The lower edge of a robot's head is closed by a band in two halves; this is the left one, 100 a year. Measure from the nodding axis at the head's mid-plane. The band continues the head's smooth skin, which is about 162 mm wide at 25 mm above the axis and reaches 83 mm back and 103 ahead there. Above it lie the helmet, with its edge 20 mm up at the rear and 51 mm up at the sides, and the visor, whose edge falls to 9 mm up at 74 mm ahead. The frame inside offers beam ends 66 mm to the side and 36 mm up, 20 mm ahead and behind, with pilot holes for 2.9 mm screws. The head bows 45 degrees, tips back 25 and turns 90 to either side. A fixed collar's brim, 79 mm below the axis and reaching 59 to 88 mm from the neck, must never be touched.

Bowing the head brings the chin down on the collar. A chin 99 mm ahead and 15 mm below the axis would drop to (99 + 15) x 0.707 = 81 mm, into the brim at 79. I therefore let the lower edge rise toward the front, to 7 mm below the axis at the chin. It then drops to 75 mm and clears by 4.

The skin is 2.5 mm thick and follows the head's double curve, which sintered PA12 gives without a mould. Its outside is painted white, its inside black. The band is about 60 mm high at the side and narrows to 12 mm at the chin. It stops 0.3 mm from the mid-plane, for a 0.6 mm seam with the right half.

Two 11 mm posts reach in to the beam ends. The screws go in from the side, and their heads sit deep in the posts on 3 mm floors.

The model, in CadQuery:

```python
"""Left jaw cover. The robot faces +y, its left is -x, and z is the height over the floor; the nodding axis lies at y = 0, z = 1515."""

import math
import cadquery as cq

HEIGHT = 1690
CLEARANCE = {3: 3.4, 4: 4.5, 5: 5.5, 6: 6.6, 8: 9, 10: 11}
CAP_HEAD = {3: 5.5, 4: 7, 5: 8.5, 6: 10, 8: 13, 10: 16}  # ISO 4762
HEAD_WALL = 2.5
HEAD = [(1490, 68, -62, 98, 2.6), (1512, 75, -70, 100, 2.6), (1540, 81, -83, 103, 2.7), (1580, 85, -94, 106, 2.7), (1612, 89, -100, 112, 2.7), (1632, 91, -101, 120, 2.6), (HEIGHT, 88, -98, 112, 2.4)]
CROWN = 50
CHIN = (130, 1514)  # the jaw's edge rises in front, so that the bowed head clears the collar
JAW_BOTTOM = [(-110, 1512), (-40, 1510), (60, 1500), CHIN]  # seen from the side
JAW_TOP = [(-110, 1535), (-62, 1535), (-42, 1566), (30, 1566), (74, 1524), (130, 1515)]
JAW_SCREWS = [(-20, 1551), (20, 1551)]
JAW_BEAM = 66
HEAD_SEAM = 0.6


def loft_section(z, half, back, front, n, count=12):
    """A superellipse at height z."""
    edges = []
    for depth in (front, back):
        turns = [k * math.pi / 400 for k in range(401)]
        fine = [(half * math.copysign(abs(math.cos(t)) ** (2 / n), math.cos(t)), depth * (abs(math.sin(t)) ** (2 / n) if 0 < k < 400 else 0)) for k, t in enumerate(turns)]
        run = [0]
        for a, b in zip(fine, fine[1:]):
            run.append(run[-1] + math.dist(a, b))
        points = [fine[0]]
        for k in range(1, count):
            s = run[-1] * k / count
            i = next(j for j, r in enumerate(run) if r > s) - 1
            t = (s - run[i]) / (run[i + 1] - run[i])
            points.append(tuple(u + (v - u) * t for u, v in zip(fine[i], fine[i + 1])))
        points.append(fine[-1])
        ways = [cq.Vector(0, math.copysign(run[-1] / count, way * depth), 0) for way in (1, -1)]
        edges.append(cq.Edge.makeSpline([cq.Vector(x, y, z) for x, y in points], tangents=ways, parameters=list(range(count + 1)), scale=False))
    return cq.Wire.assembleEdges(edges)


def evened(rows, count=36):
    """Rows at even steps, on curves that pass through the given ones and never overshoot them."""
    steps = [math.hypot(b[0] - a[0], max(abs(v - u) for u, v in zip(a[1:4], b[1:4]))) for a, b in zip(rows, rows[1:])]
    rates = [[(v - u) / h for u, v in zip(a, b)] for a, b, h in zip(rows, rows[1:], steps)]
    slopes = [rates[0], *([2 * p * q / (p + q) if p * q > 0 else 0 for p, q in zip(a, b)] for a, b in zip(rates, rates[1:])), rates[-1]]
    out = []
    for i in range(count):
        s, k = i * sum(steps) / (count - 1), 0
        while k < len(steps) - 1 and s > steps[k]:
            s, k = s - steps[k], k + 1
        t, h = s / steps[k], steps[k]
        out.append([(1 + 2 * t) * (1 - t) ** 2 * a + t * (1 - t) ** 2 * h * p + t * t * (3 - 2 * t) * b + t * t * (t - 1) * h * q for a, b, p, q in zip(rows[k], rows[k + 1], slopes[k], slopes[k + 1])])
    return out


def sculpted(rows, top, wall=0.0):
    """A smooth body through rows (z, half width, back, front, fullness), closed over its last `top` mm by a dome.
    With a wall it is the room inside, which runs on past the open bottom."""
    if wall:
        near = [(rows[max(k - 1, 0)], rows[min(k + 1, len(rows) - 1)]) for k in range(len(rows))]
        rows = [(r[0], *(r[i] - math.copysign(wall, r[i]) * math.hypot(1, (b[i] - a[i]) / (b[0] - a[0])) for i in (1, 2, 3)), r[4]) for r, (a, b) in zip(rows, near)]
        rows = [(rows[0][0] - 1, *rows[0][1:]), *rows[1:-1], (rows[-1][0] - wall, *rows[-1][1:])]
    z, *sizes, n = rows[-1]
    depth = top - wall
    cap = [(z - depth * (1 - math.sqrt(1 - f * f)), *(v * f for v in sizes), n) for f in (1, 0.99, 0.97, 0.93, 0.87, 0.8, 0.7, 0.6, 0.5, 0.4, 0.3, 0.2, 0.12)]
    return cq.Solid.makeLoft([loft_section(*r) for r in evened([*rows[:-1], *cap])])


def head_body(wall=0.0):
    return sculpted(HEAD, CROWN, wall)


def head_width(y, z):
    a, b = next((a, b) for a, b in zip(HEAD, HEAD[1:]) if a[0] <= z <= b[0])
    _, half, back, front, n = (u + (v - u) * (z - a[0]) / (b[0] - a[0]) for u, v in zip(a, b))
    return half * (1 - abs(y / (front if y > 0 else back)) ** n) ** (1 / n)


def make_jaw_cover():
    """The left half of the white band round the head's lower edge."""
    region = (
        cq.Workplane("YZ", origin=(-HEAD_SEAM / 2, 0, 0))
        .polyline([*JAW_BOTTOM, *reversed(JAW_TOP)])
        .close()
        .extrude(-150)
    )
    jaw = cq.Workplane(obj=head_body()).intersect(region).cut(head_body(HEAD_WALL))

    for y, z in JAW_SCREWS:
        boss = (
            cq.Workplane("YZ", origin=(-JAW_BEAM, y, z))
            .circle(5.5)
            .extrude(-(head_width(y, z) - JAW_BEAM - 1.2))
        )
        jaw = jaw.union(boss)

    seat = (-(JAW_BEAM + 3), 0, 0)
    heads = cq.Workplane("YZ", origin=seat).pushPoints(JAW_SCREWS).circle((CAP_HEAD[3] + 1) / 2).extrude(-30)
    shanks = cq.Workplane("YZ", origin=seat).pushPoints(JAW_SCREWS).circle(CLEARANCE[3] / 2).extrude(3)
    return jaw.cut(heads).cut(shanks)


result = make_jaw_cover()
```
